Three inductive switches watch steel flags on the sides of a loader's ram. Each needs a holder on the carriage plate, 360 a year in all.

Distances count outward from the ram's centre line, heights from the plate. A switch is an M12 x 1 barrel with two nuts, 18 mm across flats and 6 mm thick. It points at the ram, with its axis at height 64. Two switches have their sensing face at 84 mm and are 50 mm long; the third has it at 104 mm and is 32 mm long. One holder must suit all three, and the gap must be adjustable.

The plate has two M4 threads at 135 mm, 14 mm above and below the switch's axis. Wipers fill the strip inside 105 mm, and rollers leave 50 mm above and below the axis. At the short switch, the stud and nut of another roller stand 11 mm out of the plate, 16 mm below the axis, and the nut's corners reach out to 111.4 mm. Allow a 50 N knock on the switch. Chips and coolant are normal.

A small angle in 4 mm S235 does it, laser-cut and bent once. The leg's face toward the ram is at 114 mm, outside the wipers and 2.6 mm clear of the stud's nut. The long switches then stand 30 mm out of it and the short one 10 mm, which still leaves room for a 6 mm nut. The two nuts clamp the leg between them and set the gap, so the hole is a plain 12.5 mm.

The leg is 78 mm high. That leaves 14 mm above the switch's axis, more than the nut's corners need. The foot runs away from the ram, with two 4.5 mm holes for the M4 screws, where a key reaches them.

At 44 mm wide, the leg takes a 50 N knock at 27 MPa and gives about 0.1 mm, small beside the sensing gap. Powder coating covers the cut edges.

CAD program (CadQuery, mm):

```python
"""Z switch bracket. x runs outward from the leg's face toward the ram, 114 mm from the ram's centre line; z is the height from the plate."""

import cadquery as cq


def both(half, about=0):
    return (about - half, about + half)


CLEAR = {4: 4.5, 5: 5.5, 6: 6.6, 8: 9, 10: 11, 16: 17.5}
BEAM_D = 120
RAM_D = 100
RAM_SIDE_SLOT = 20
RAIL_T = 24
PLATE_T, PLATE_GAP = 20, 10
PLATE_BACK = -BEAM_D / 2 - RAIL_T - PLATE_GAP
PLATE_FRONT = PLATE_BACK - PLATE_T
RAM_Y = PLATE_FRONT - PLATE_GAP - RAIL_T - RAM_D / 2

t, width, foot, leg = 4, 44, 28, 78
foot_holes = [(21, y) for y in both(14)]
leg_holes = [(0, PLATE_FRONT - RAM_Y - RAM_SIDE_SLOT)]

# A sheet bracket with one bend, at an inner radius of one thickness, with its outer face on x = 0
bracket = (
    cq.Workplane("XZ")
    .moveTo(foot, 0)
    .lineTo(2 * t, 0)
    .tangentArcPoint((0, 2 * t), relative=False)
    .lineTo(0, leg)
    .lineTo(t, leg)
    .lineTo(t, 2 * t)
    .tangentArcPoint((2 * t, t), relative=False)
    .lineTo(foot, t)
    .close()
    .extrude(width / 2, both=True)
)

bracket = bracket.cut(cq.Workplane("XY").pushPoints(foot_holes).circle(CLEAR[4] / 2).extrude(t))
bracket = bracket.cut(cq.Workplane("YZ").pushPoints(leg_holes).circle(12.5 / 2).extrude(t))

result = bracket
```
